We need the outer panel of a tailgate. It closes the gate's frame on the outside, takes knocks and is what people see. The gate is lifted by hand, so weight counts. Ten a year.

Datum: the middle of the gate's outer face.
- Steel rails, 30 mm high, run along the top and bottom edges, which lie at z = ±160.
- Steel uprights, 60 mm wide, stand at both ends, with outer edges at x = ±689. Each has two 6.6 mm holes, at x = ±649 and z = ±80.
- The inside of the gate is closed by another panel, so nothing can be reached from behind.

The cargo bears on that inner panel, not on this one.

Since the cargo never touches it, this panel can be thin. DC01 sheet of 1.2 mm, 1,350 x 296 mm, weighs about 3.8 kg; 2 mm would add 2.5 kg to every lift.

It is a flat laser-cut blank with 3 mm corners and needs no bending. Its lower edge is flush with the bottom of the gate. Its upper edge laps the top rail by 6 mm, and the bare part of the rail above it gives room for a stitched fillet weld.

At the uprights there are four 6.6 mm holes, in line with those in the frame. They take blind rivets, which are set from outside because the gate is closed behind. This holds the ends of the sheet without more heat that would buckle it.

The part in OpenSCAD (millimetres):

```openscad
// Gate skin, about the sheet's own middle, which lies 12 mm below the middle of the gate's outer face and 0.6 mm outside it.

$fn = 96;

STILE_BOX = [60, 35, 2];
BED_HALF = 700;
BED_TOP = 1090;
SKIN_T = 1.2;
GATE_BOTTOM = 770;
GATE_END_T = 10;
GATE_HALF = BED_HALF - 1 - GATE_END_T;
GATE_BORDER = 14;
GATE_SKIN_DROP = 12;
GATE_RIVETS = [2 * GATE_HALF - STILE_BOX[0] - 20, 160];
CLEAR_6 = 6.6;

function spread(pitch, middle = 0) = [middle - pitch / 2, middle + pitch / 2];

function grid(pitches) = [for (u = spread(pitches[0]), v = spread(pitches[1])) [u, v]];

module rectangle(w, h, radius = 5) {
    offset(r = radius)
        square([w - 2 * radius, h - 2 * radius], center = true);
}

// A laser-cut plate about its middle plane, with holes [u, v, diameter].
module plate(thickness, holes = []) {
    linear_extrude(height = thickness, center = true)
        difference() {
            children();
            for (hole = holes)
                translate([hole[0], hole[1]])
                    circle(d = hole[2]);
        }
}

holes = [for (p = grid(GATE_RIVETS)) [p[0], p[1] + GATE_SKIN_DROP, CLEAR_6]];

rotate([90, 0, 0])
    plate(SKIN_T, holes)
        rectangle(2 * (GATE_HALF - GATE_BORDER), BED_TOP - GATE_BOTTOM - 2 * GATE_SKIN_DROP, 3);
```
